A draw-wire encoder measures the fork height of our stacker, and it needs a seat between the two support legs. Take the point on the floor midway between the legs, straight below the wire's anchor, as datum.

The legs' inner faces are 133.8 mm to each side, and their steel spans z 29 to 80. The encoder weighs 0.8 kg. Its body is 84 mm long by 52 mm across the truck, and two M6 screws hold it at 44 mm to each side of the datum. From its seat to the wire outlet it is 104 mm tall, and the anchor comes down to z 166 with the forks lowered. Keep everything at least 25 mm off the floor.

The seat must not shift, since any movement reads as fork height. It's dusty down there, but dry. We need 200 a year.

The encoder has to sit low enough for its wire outlet to clear the anchor, so its seat must be below z 62, and the floor clearance sets the other limit. A flat plate between the legs fits that space and needs no bracket.

It is a rectangle of 267.6 x 90 mm, laser-cut from 9.5 mm S235. The length fills the gap between the legs, so both ends can be welded to them and the seat can't creep. The 90 mm width supports the whole 84 mm body. The thickness lets the two M6 holes be tapped straight into the plate, with more than a screw diameter of thread, so no nuts hang below where debris would catch them. It is coated together with the legs, with the threads masked.

The model, in FreeCAD:

```python
"""Leg tie. The origin is on its underside, 40 mm straight above the datum on the floor; x runs along the truck."""

import FreeCAD as App
import Part
from FreeCAD import Vector

SIDES = (-1, 1)
T10 = 9.53
T13 = 12.7
LEG_Y = 189
LEG_W = 85
ENCODER_BOLT = 44

half = LEG_Y - LEG_W / 2 - T13

plate = Part.makeBox(90, 2 * half, T10, Vector(-45, -half, 0))
bores = [Part.makeCylinder(6 / 2, T10 + 2, Vector(0, s * ENCODER_BOLT, -1)) for s in SIDES]

result = plate.cut(bores)
Part.show(result)
```
